- Needed: 1,000 barrels a year for a double-acting air cylinder.
- A cast iron piston, 82.45 mm diameter with two nitrile lip seals, runs inside at up to 500 mm/s on air without oil.
- Datum: the floor of the front block's face groove. The rear block's groove floor is 114.35 mm away; the tube bottoms on both.
- Each groove is 87.6 mm outside, 78.4 mm inside and 3.2 mm deep. An O-ring sits on its inner wall, 83.4 mm over its outside when fitted, and must seal in the tube's bore.
- Four tie rods pass along the outside and leave a free radius of 45.1 mm.
- They clamp the tube with about 71 kN.
- Pressure 17.2 bar, cushion peaks estimated at 30 bar.
- Dusty workshop, -10 to +60 °C.

Clamping, not pressure, loads this tube hardest. At the lips of its mouths, 1.6 mm wide, 71 kN over 426 mm² is about 167 MPa, so S355 is chosen. Pressure at 30 bar adds a hoop stress of only 50 MPa in the turned ends.

- Drawn tube of 88.9 mm outside, bored to 82.55 mm, leaves 0.7 mm to the tie rods.
- Both ends are turned to 87.52 mm over 9 mm, to enter the grooves with 0.08 mm of clearance.
- Each mouth opens at 30 degrees to 83.95 mm, wider than the fitted O-ring, so the edge can't shave it.
- The bore is honed and hard chromed, because lip seals and bare iron run on it without oiled air.
- The two ends are alike, so the tube fits either way round.

CAD program (OpenSCAD, mm):

```openscad
// Tube.

$fn = 192;

IN = 25.4;
BORE = 3.25 * IN;
STROKE = 3 * IN;
RETAINER_T = 0.625 * IN;
HEAD_T = 1.75 * IN;
PISTON_T = 1.25 * IN;
HEAD_FACE_X = RETAINER_T + HEAD_T;  // the faces that the piston lands on
CAP_FACE_X = HEAD_FACE_X + PISTON_T + STROKE;
TUBE_OD = 3.5 * IN;
TUBE_END_L = 9;
TUBE_RAMP = 0.7;
TUBE_FIT = 0.08;
TUBE_EDGE = 0.2;
TUBE_LEAD = 0.7;  // the mouth is wider than the fitted O-ring, and the ramp ends short of the ring's crown
TUBE_LEAD_ANGLE = 30;
TUBE_LEAD_L = TUBE_LEAD / tan(TUBE_LEAD_ANGLE);
TUBE_GROOVE_OD = 87.6;
TUBE_GROOVE_DEPTH = 3.2;
TUBE_L = CAP_FACE_X - HEAD_FACE_X + 2 * TUBE_GROOVE_DEPTH;

// The outside of one end, from its face inward, as [radius, length].
function tube_end() =
    let (r = (TUBE_GROOVE_OD - TUBE_FIT) / 2)
    [
        [r - TUBE_EDGE, 0],
        [r, TUBE_EDGE],
        [r, TUBE_END_L],
        [TUBE_OD / 2, TUBE_END_L + TUBE_RAMP]
    ];

end = concat(
    [[BORE / 2, TUBE_LEAD_L], [BORE / 2 + TUBE_LEAD, 0]],
    tube_end()
);

module tube() {
    rotate_extrude()
        polygon(concat(
            end,
            [for (i = [len(end) - 1 : -1 : 0]) [end[i][0], TUBE_L - end[i][1]]]
        ));
}

tube();
```
